The lower ring of our helicopter's swashplate must rise and tilt but never turn with the mast. Design the piece that holds it.

Datum: the bottom edge of the mast block's rear face, at its middle. The block is 12 mm high and has two M3 threads in that face, 10 mm to each side and 6 mm up. The ring carries a loose bronze spool on a pin that points straight back. Its groove is 6 mm in diameter and 4 mm wide, between 9 mm flanges, and it can slide along the pin. Its centre is 61 mm up, close behind the block's face, and travels 16.4 mm up and down from there.

The ring's bearing may drag with 0.5 N m, which is 11 N at the spool, 46 mm from the mast. Expect dust and spray mist. We need 120 a year.

The spool needs a straight track from 44.6 to 77.4 mm above the datum and a stop against sideways push. A flat fork does both, so I laser cut it from 2 mm 6061-T6; nothing needs bending.

The slot is 6.25 mm wide, a quarter of a millimetre over the groove. It starts at 39 mm and is open at the top, since the spool's 9 mm flanges can only enter from there. The fork ends at 85 mm, above the highest spool position. At 2 mm the sheet has room in the 4 mm groove while the ring tilts.

Each prong is 4.9 mm wide. With the spool at the top, 11 N acts 38 mm above the slot's foot: 418 N mm on 7.9 mm³ gives 53 MPa, well within 6061-T6. The foot widens to 32 mm to take two 3.4 mm screw holes, 20 mm apart, and covers the block's full height.

The part in FreeCAD (millimetres):

```python
"""Swash guide."""

import FreeCAD as App
import Part
from FreeCAD import Vector

CLEAR = {3: 3.4, 4: 4.5, 5: 5.5, 6: 6.6}  # ISO 273 clearance holes
BLOCK = 12
TOP_BLOCK_Z = 560
SWASH_Z = 635
SWASH_LOWER_DROP = -14
GUIDE_SCREWS = (-10, 10)
GUIDE_THICK = 2
SPOOL_D = 6

low = SWASH_Z + SWASH_LOWER_DROP - TOP_BLOCK_Z
points = [(-16, 0), (16, 0), (16, BLOCK), (8, low - 20), (8, low + 24), (-8, low + 24), (-8, low - 20), (-16, BLOCK)]
outline = Part.makePolygon([Vector(x, y, 0) for x, y in points + points[:1]])
guide = Part.Face(outline).extrude(Vector(0, 0, GUIDE_THICK))
corners = [e for e in guide.Edges if abs(e.CenterOfMass.z - GUIDE_THICK / 2) < 1e-6]
guide = guide.makeFillet(3, corners)

# The spool slot runs out through the top edge
r = (SPOOL_D + 0.25) / 2
bottom = low + 8 - 30
top = low + 8 + 30
a = Vector(-r, bottom + r, 0)
b = Vector(r, bottom + r, 0)
c = Vector(r, top, 0)
d = Vector(-r, top, 0)
slot = Part.Wire([
    Part.Arc(a, Vector(0, bottom, 0), b).toShape(),
    Part.LineSegment(b, c).toShape(),
    Part.LineSegment(c, d).toShape(),
    Part.LineSegment(d, a).toShape(),
])
guide = guide.cut(Part.Face(slot).extrude(Vector(0, 0, GUIDE_THICK)))

for y in GUIDE_SCREWS:
    guide = guide.cut(Part.makeCylinder(CLEAR[3] / 2, GUIDE_THICK, Vector(y, BLOCK / 2, 0)))

result = guide
Part.show(result)
```
